The skirt closes the underside of a robotic mower's nose and flanks, carries its covers and bumper, and keeps hands from the blades but lets grass in at the nose; 20,000 a year, outdoors and often wet. From the rear wheel axis (x), centre line (y) and lawn (z), screws join it to the hull at (150, ±132.5), (236, ±92), (315, ±62), z 120; the shell at (190, ±164), (290, ±158), (362, ±144), (414, ±109), z 104; the bonnet at (408, ±60), z 138; and a charging socket at (436, ±69), z 88. A 224 mm blade guard moves through it at x 146 and sways 4 mm forward, a caster turns within 58 mm of x 363 above z 82 and within 73 mm below that, and walls strike the bumper, with its 13 mm high switching strip, at x 486, z 66 to 88, with 300 N. The strip's lead comes in through the left wall and rises through the plate at (220, 157), and a driver must reach up through the plate to the screws of the hull's lid at (199, ±132), (275, ±106), (347, ±74).

One moulding in glass-filled PP does all of this, except that a hand can still reach the blades from the side: a 3 mm plate at z 82 to 85, with posts above and walls below.

The plate's rim stands out for the bumper to grip, with small pegs that stop it creeping. Behind the nose a rib backs the switching strip, so a blow closes the strip instead of pushing it away. The 300 N then pass to six hull posts. Each takes 50 N at 35 mm, about 7.5 MPa at its root, which is rounded.

The 16 posts for hull, shell and bonnet are hollow cups, so their screws go in from below. Openings leave about 5 mm round guard and caster.

The side walls reach down to z 51 and rise to 63 at the nose to let grass in. Seven fins, 41 mm apart and down to z 48, comb it there; their toes are raked from z 55 to 62, but the 7 mm below stand upright, so they stop against a firm thing higher than z 48 and do not ride over it. The skirt does not fully keep hands from the blades: 51 mm stay open under the side walls, and the blades, at up to z 75, turn only 78 mm further in. Walls low enough to bar a flat hand would drag on the lawn, so no skirt within this brief closes that way in. The mower must carry a warning to keep hands and feet away while it runs, and must pass the foot probe of IEC 60335-2-107 before the skirt is made. The skirt shows only 15 mm of wall under the bumper, too low down to be read, so the warning is asked of the designer of the hood, the mower's topmost cover: a weatherproof label, 80 x 50 mm, on its top in front of the keypad. A label bars no hand, so the lead engineer must choose: accept this reach, or add sensors at the sides that stop the blades before a hand gets there. The blades take 1.5 s to come to rest, and a hand at 1.6 m/s covers 2.4 m in that time, so these sensors must see a person at least 2.4 m from the blades; one that only feels a hand at the wall acts too late. A slide on each side forms the slots and the outside details.

The model, in build123d:

```python
"""Skirt. The plate that carries bumper, shell and socket, with the side walls and the grass comb under it."""

import functools
import math
from build123d import *

DRAFT = 1.0
SMALL, LARGE, HEAVY = 2.9, 3.9, 4.8
CLEAR = {SMALL: 3.4, LARGE: 4.5, HEAVY: 5.5}
PILOT = {SMALL: 2.3, LARGE: 3.1, HEAVY: 3.8}
BOSS = {SMALL: 6.4, LARGE: 8.4, HEAVY: 10.4}
SHELL_FOOT = 88
SHELL_POSTS, SHELL_POST_TOP = [(190, 164), (290, 158), (362, 144), (414, 109)], 104
BONNET_POSTS, BONNET_POST_TOP = [(408, 60)], 138
BUMPER_PLAN = [(486, 0, 0), (486, 36, 260), (463, 125, 100), (387, 185, 130), (118, 193, 0)]
SKIRT_PLAN = [(465, 0, 0), (465, 32, 230), (444, 108, 90), (378, 170, 110), (118, 179, 0)]
BUMPER_LOW, BUMPER_WALL, BUMPER_END = 66, 3.0, 2.8  # the last is the plate that shuts each end
BUMPER_PEGS = [(135, 179), (240, 176), (330, 171), (415, 135), (461, 62)]
STRIP_PLAN = [(472, 0, 0), (472, 35, 250), (451, 117, 90), (382, 170, 116), SKIRT_PLAN[-1]]  # the back of the switching strip in the bumper
STRIP_SIZE = (13, 10)
STRIP_Z = 75.5
STRIP_BACKING = 385
STRIP_LEAD = (220, 157)
SKIRT_LOW, SKIRT_TOP, SKIRT_WALL = 51, SHELL_FOOT - BUMPER_WALL, 3.0
SKIRT_RAMP, SKIRT_NOSE_LOW = (335, 364), 63
COMB_PITCH, COMB_LOW, COMB_THICK = 41, 48, 2.6
COMB = [(440, 457), (430, 454), (416, 445), (372, 411)]  # each fin's heel and toe, from the middle one outward
COMB_RAKE = (5, 55, 62)  # how far the toe reaches forward between two heights
SKIRT_SLOTS = [(128, 138), (148, 165), (175, 192), (202, 221)]
SKIRT_RAIL_END, SKIRT_RAIL_TOP = 226, 56
SKIRT_POSTS = [(150, 132.5), (236, 92), (315, 62)]  # up to the hull, called tub in the names here
SOCKET_EAR = (436, 69)
CASTER_X = 363
CASTER_ROOM = 63
TUB_PLAN = [(386, 0, 0), (386, 50, 30), (215, 126, 150), (-79, 126, 18), (-79, 0, 0)]
TUB_SHELF = 120
TUB_FLANGE = 11
SEAL_SCREWS = [(-90, 45), (-60, 140), (45, 140), (108, 140), (200, 140), (278, 112), (350, 80), (400, 0)]  # the lid's screws; each moves onto the hull's flange
DECK_X = 146
GUARD_R = 112
OPENING_X = DECK_X + 2


def slope(depth, draft=DRAFT):
    return abs(depth) * math.tan(math.radians(draft))


def pairs(places):
    """Each place and its twin on the right side."""
    return [(x, side * y, *rest) for x, y, *rest in places for side in ((1, -1) if y else (1,))]


def whole(half):
    """A closed plan from its left half; points on the centre line drop out."""
    left = [c for c in half if c[1]]
    return left + [(x, -y, r) for x, y, r in reversed(left)]


def oblong(length, width, radius, x=0.0, y=0.0):
    return [(x + i * length / 2, y + j * width / 2, radius) for i, j in ((1, 1), (-1, 1), (-1, -1), (1, -1))]


def outline(corners, grow=0.0, z=0.0):
    """The wire round corners (x, y, radius), moved outward by grow."""
    spots = [Vector(x, y, z) for x, y, _ in corners]
    sense = math.copysign(1, sum(a.cross(b).Z for a, b in zip(spots, spots[1:] + spots[:1])))
    bends = []
    for k, spot in enumerate(spots):
        come, go = (spot - spots[k - 1]).normalized(), (spots[(k + 1) % len(spots)] - spot).normalized()
        turn = math.atan2(come.cross(go).Z, come.dot(go))
        right = Vector((come + go).Y, -(come + go).X).normalized()
        spot += right * (sense * grow / math.cos(turn / 2))
        if corners[k][2]:
            radius = max(corners[k][2] + grow * sense * math.copysign(1, turn), 0.4)
            leg = radius * math.tan(abs(turn) / 2)
            bends.append((spot - come * leg, spot - right * math.copysign(radius / math.cos(turn / 2) - radius, turn), spot + go * leg))
        else:
            bends.append((spot,))
    edges = []
    for bend, following in zip(bends, bends[1:] + bends[:1]):
        edges += [Edge.make_three_point_arc(*bend)] if len(bend) == 3 else []
        edges.append(Edge.make_line(bend[-1], following[0]))
    return Wire(edges)


def tiers(corners, *levels, on=Plane.XY):
    """A solid through one outline at several levels (height, grow)."""
    return Solid.make_loft([on * outline(corners, grow, z) for z, grow in levels], ruled=True)


def drafted(corners, start, end, grow=0.0, draft=DRAFT, on=Plane.XY):
    """A prism that narrows from start to end by the draft; a negative draft widens it."""
    return tiers(corners, (start, grow), (end, grow - slope(end - start, draft)), on=on)


def prism(corners, start, end, grow=0.0, on=Plane.XY):
    return Solid.extrude(on * Face(outline(corners, grow, start)), on.z_dir * (end - start))


def across(corners, y0=-250, y1=250, grow=0.0):
    """A side profile (x, z, radius) drawn out along y."""
    return prism(corners, -y1, -y0, grow, Plane.XZ)


def brick(x0, x1, y0, y1, z0, z1):
    return Solid.make_box(abs(x1 - x0), abs(y1 - y0), abs(z1 - z0), Plane((min(x0, x1), min(y0, y1), min(z0, z1))))


def peg(x, y, start, end, d, draft=0.0, on=Plane.XY):
    """A round of diameter d at start, which narrows toward end by the draft; a negative draft widens it."""
    base = Plane(on.from_local_coords((x, y, start)), x_dir=on.x_dir, z_dir=on.z_dir * math.copysign(1, end - start))
    if not draft:
        return Solid.make_cylinder(d / 2, abs(end - start), base)
    return Solid.make_cone(d / 2, d / 2 - slope(end - start, draft), abs(end - start), base)


def boss(x, y, face, root, screw, on=Plane.XY):
    return peg(x, y, face, root, BOSS[screw], -0.6, on)


def pilot(x, y, face, floor, screw, on=Plane.XY):
    return peg(x, y, face, floor, PILOT[screw], 0.55, on)


def well(x, y, floor, mouth, screw):
    """Outside and inside of a cup that a screw's head is sunk in, and the screw's hole. floor is its outer face."""
    way, bore = math.copysign(1, mouth - floor), 2 * screw + 0.8
    return peg(x, y, floor, mouth, bore + 4.6, -DRAFT), peg(x, y, floor + way * 2.5, mouth + way * 8, bore, -DRAFT), peg(x, y, floor - way, floor + way * 4, CLEAR[screw])


def height_on(plane, x, offset=0.0):
    """How high a leaning plane, moved along its normal, lies at x."""
    return plane.origin.Z + ((plane.origin.X - x) * plane.z_dir.X + offset) / plane.z_dir.Z


def rooted(post, wall, radius):
    """An upright post with a rounded root on a wall's face; this plane's z points into the wall."""
    middle = post.center()
    x, y, _ = wall.to_local_coords(Vector(middle.X, middle.Y, height_on(wall, middle.X)))
    post = (post & peg(x, y, -80, 0.5, 80, on=wall)) + peg(x, y, 0, 0.8, post.bounding_box().size.Y + 3 * radius, on=wall)
    return post.fillet(radius, post.faces().filter_by(wall).filter_by(lambda face: face.inner_wires())[0].inner_wires()[0].edges())


def inside_out(plan):
    """A left half that is open at its last point, closed far behind it."""
    return whole([*plan[:-1], (plan[-1][0] - 40, plan[-1][1] + 40 * (plan[-1][1] - plan[-2][1]) / (plan[-2][0] - plan[-1][0]), 0)])


def bumper_form(sink=0.0):
    """All that lies inside the bumper's half-round face, sunk by sink."""
    radius, middle = (SHELL_FOOT - BUMPER_LOW) / 2, (SHELL_FOOT + BUMPER_LOW) / 2
    plan = inside_out(BUMPER_PLAN)
    with BuildPart() as form:
        add(prism(plan, middle - radius + sink, middle + radius - sink, -sink))
        fillet([e for e in form.edges().filter_by(Plane.XY) if e.center().X > plan[2][0] + 1], radius - 1 - sink)
    return form.part


def strip_back(grow=0.0, draft=DRAFT):
    """All that lies behind the switching strip."""
    return drafted(inside_out(STRIP_PLAN), SKIRT_TOP - SKIRT_WALL + 1, BUMPER_LOW, grow, draft)


def strip_slot():
    """Lets the strip's lead through the skirt's left wall"""
    return across(oblong(14, 7, 1, STRIP_LEAD[0] + 1, STRIP_Z), 165, 200)


def skirt_posts():
    return [(x, y, top) for places, top in ((SHELL_POSTS, SHELL_POST_TOP), (SKIRT_POSTS, TUB_SHELF), (BONNET_POSTS, BONNET_POST_TOP)) for x, y in pairs(places)]


def comb_fin(k):
    """The fin k places left of the middle, with a raked toe and a rounded root."""
    (heel, toe), (reach, rake_low, rake_high), under = COMB[abs(k)], COMB_RAKE, SKIRT_TOP - SKIRT_WALL
    root = COMB_THICK / 2 + slope(under - COMB_LOW, 0.6)
    section = whole([(COMB_LOW - 1, COMB_THICK / 2, 0), (under, root, 1.2), (under, root + 2, 0), (under + 1, root + 2, 0)])
    profile = [(heel - 2, under + 1, 0), (heel, COMB_LOW, 0), (toe - 0.3, COMB_LOW, 0), (toe, rake_low, 0), (toe + reach, rake_high, 0), (toe + reach + 0.6, under + 1, 0)]
    return prism([(k * COMB_PITCH + y, z, r) for z, y, r in section], heel - 5, toe + 2 * reach, on=Plane.YZ) & across(profile)


@functools.cache
def seal_screws():
    line = outline(whole(TUB_PLAN), TUB_FLANGE - 4.6)
    return pairs([(round(p.X, 1), round(p.Y, 1)) for p in (line.closest_points(Vertex(x, y, 0))[0] for x, y in SEAL_SCREWS)])


plan, end, under = inside_out(SKIRT_PLAN), SKIRT_PLAN[-1][0], SKIRT_TOP - SKIRT_WALL
with BuildPart() as skirt:
    add(drafted(plan, under + 1, SKIRT_LOW))
    room = drafted(plan, under, SKIRT_LOW - 1, -SKIRT_WALL - 0.4, -0.6) & drafted(oblong(400, 500, 0, end + 200 + SKIRT_WALL), under, 40, draft=-0.8)
    add(room.fillet(SKIRT_WALL / 2, room.edges().filter_by(lambda e: e.center().Z > under - 1 or SKIRT_LOW < e.center().Z and e.center().X < end + SKIRT_WALL)), mode=Mode.SUBTRACT)
    add(across([(SKIRT_RAMP[0], 40, 0), (SKIRT_RAMP[0], SKIRT_LOW, 0), (SKIRT_RAMP[1], SKIRT_NOSE_LOW, 0), (500, SKIRT_NOSE_LOW, 0), (500, 40, 0)]), mode=Mode.SUBTRACT)
    add(tiers(inside_out(BUMPER_PLAN), (under, -16), (under + 0.2, -8.5), (SKIRT_TOP, -8.5)))
    add([comb_fin(k) for k in range(1 - len(COMB), len(COMB))])
    add((prism(plan, SKIRT_LOW, SKIRT_RAIL_TOP - 1.5, 1.5) - prism(plan, 40, 70, -1.5)) & brick(end - 5, SKIRT_RAIL_END, -200, 200, 40, 70))
    add((strip_back() - strip_back(-2.4, -0.6)) & drafted(oblong(200, 400, 0, STRIP_BACKING + 100), under + 1, STRIP_Z - STRIP_SIZE[0] / 2 + 1))
    end_plate = oblong(BUMPER_END, SKIRT_TOP - BUMPER_LOW - 0.2, 0, end + 0.5 + BUMPER_END / 2, (SKIRT_TOP + BUMPER_LOW) / 2)
    add([drafted(end_plate, side * (SKIRT_PLAN[-1][1] - 2), side * 200, draft=0.6, on=Plane.XZ) & bumper_form() for side in (1, -1)])
    add([strip_slot(), peg(*STRIP_LEAD, under - 1, SKIRT_TOP + 1, 10)], mode=Mode.SUBTRACT)
    for a, b in SKIRT_SLOTS:
        add([across(oblong(b - a, 7, 1, (a + b) / 2, SKIRT_RAIL_TOP + 3.5), *ys) for ys in ((165, 200), (-200, -165))], mode=Mode.SUBTRACT)
    add(drafted(oblong(500, 500, 0, end - 250), SKIRT_TOP, 40, draft=-0.6), mode=Mode.SUBTRACT)
    add(drafted(oblong(60, 256, 0, end - 15), SKIRT_TOP, 40, draft=-0.6), mode=Mode.SUBTRACT)
    outsides, insides, holes = zip(*(well(x, y, top, SKIRT_TOP - 1, LARGE) for x, y, top in skirt_posts()))
    short = len(pairs(SHELL_POSTS))
    add([*outsides[:short], *(rooted(post, Plane((0, 0, SKIRT_TOP), z_dir=(0, 0, -1)), 1.2) for post in outsides[short:])])
    add([peg(OPENING_X, 0, 70, 90, 2 * GUARD_R + 14), peg(CASTER_X, 0, 70, 90, 2 * CASTER_ROOM)], mode=Mode.SUBTRACT)
    add([peg(x, y, 70, 90, 10) for x, y in seal_screws() if y and x > end], mode=Mode.SUBTRACT)  # a driver's way to the lid's screws
    add([peg(x, y, SKIRT_TOP - 1, SKIRT_TOP + 1.4, 3.4) for x, y in pairs(BUMPER_PEGS)])
    for x, y in pairs([SOCKET_EAR]):
        add([peg(x, y, SHELL_FOOT, SKIRT_TOP - 1, BOSS[SMALL]), boss(x, y, under - 6, under + 1, SMALL)])
    add([*insides, *holes, *(pilot(x, y, SHELL_FOOT, under - 7, SMALL) for x, y in pairs([SOCKET_EAR]))], mode=Mode.SUBTRACT)

result = skirt.part
```
